A glass reaction tube needs a mouth that takes standard stoppers and seals under vacuum. Heights run from the lower end face, where this part meets the tube.

- Lower end, at 0: matches the tube's neck, 20 mm outside and 15 mm bore, with no step inside.
- Stoppers: 19/38 standard taper, 18.8 mm across at the mouth, 38 mm long, 1:10 on the diameter. Users grease them.
- Joint clips of size 19 hook under a rim 27.5 mm across, near the mouth.
- Vacuum draws the stopper in with 28 N; gas at 0.4 bar pushes it out with 11 N, which the clip holds.
- Solvents inside, and an autoclave at 121 °C.
- 1,000 a year, with no money for moulds.

The stopper fixes the bore, so the free choices are the wall, the rim and how to make them. Borosilicate glass 3.3 matches the tube it is fused to. The piece is tooled hot over a mandrel, and the taper is diamond-ground after fusing and annealing, because heat would spoil a finished seat.

The outside follows the taper, from 20 mm to about 23 mm under the rim. This keeps the wall at 2.5 mm, the same as the neck below, so the seam has no step.

The rim is a rounded bead 27.5 mm across, with its underside 6 mm below the mouth for the clip to hook. Above it, a 25 mm lip ends the mouth. A 0.5 mm lead-in guides the stopper and takes the sharp edge off the ground bore.

The part in CadQuery (millimetres):

```python
"""Socket."""

import cadquery as cq

TAPER, LEAD_IN = 1 / 10, 0.5  # the taper is on the diameter
HEAVY_WALL = 2.5
SOCKET_MOUTH, SOCKET_L = 18.8, 38
LIP_D, LIP_H, LIP_R = 25, 1.5, 0.9
RIM_D, RIM_H, RIM_R, RIM_FLANK = 27.5, 6, 2, 1
SOCKET_END = SOCKET_MOUTH - TAPER * SOCKET_L
NECK_D = SOCKET_END + 2 * HEAVY_WALL


def ground_bore(mouth, low, top):
    """A female taper with its lead-in."""
    return [((mouth - TAPER * (top - z)) / 2, z) for z in (low, top - LEAD_IN)] + [(mouth / 2 + LEAD_IN, top)]


def turn(profile):
    """Revolves a profile about Z: (r, z) is a corner, (r, z, R) a rounded one."""
    points = [(0, profile[0][1]), *(p[:2] for p in profile), (0, profile[-1][1]), (0, profile[0][1])]
    half = cq.Sketch().polygon(points)
    for r, z, radius in (p for p in profile if len(p) == 3):
        half = half.reset().vertices(cq.selectors.NearestToPointSelector((r, z, 0))).fillet(radius)
    return cq.Workplane("XZ").placeSketch(half.reset()).revolve(360, (0, 0, 0), (0, 1, 0))


UNDER_RIM, UNDER_LIP = SOCKET_L - RIM_H, SOCKET_L - LIP_H
SOCKET_OUTER = [(NECK_D / 2, 0), ((NECK_D + TAPER * UNDER_RIM) / 2, UNDER_RIM, LIP_R),
                (RIM_D / 2, UNDER_RIM + RIM_FLANK, RIM_R), (RIM_D / 2, UNDER_LIP - RIM_FLANK, RIM_R),
                (LIP_D / 2, UNDER_LIP, LIP_R), (LIP_D / 2, SOCKET_L, LIP_R)]
SOCKET_BORE = ground_bore(SOCKET_MOUTH, 0, SOCKET_L)

result = turn(SOCKET_OUTER).cut(turn(SOCKET_BORE))
```
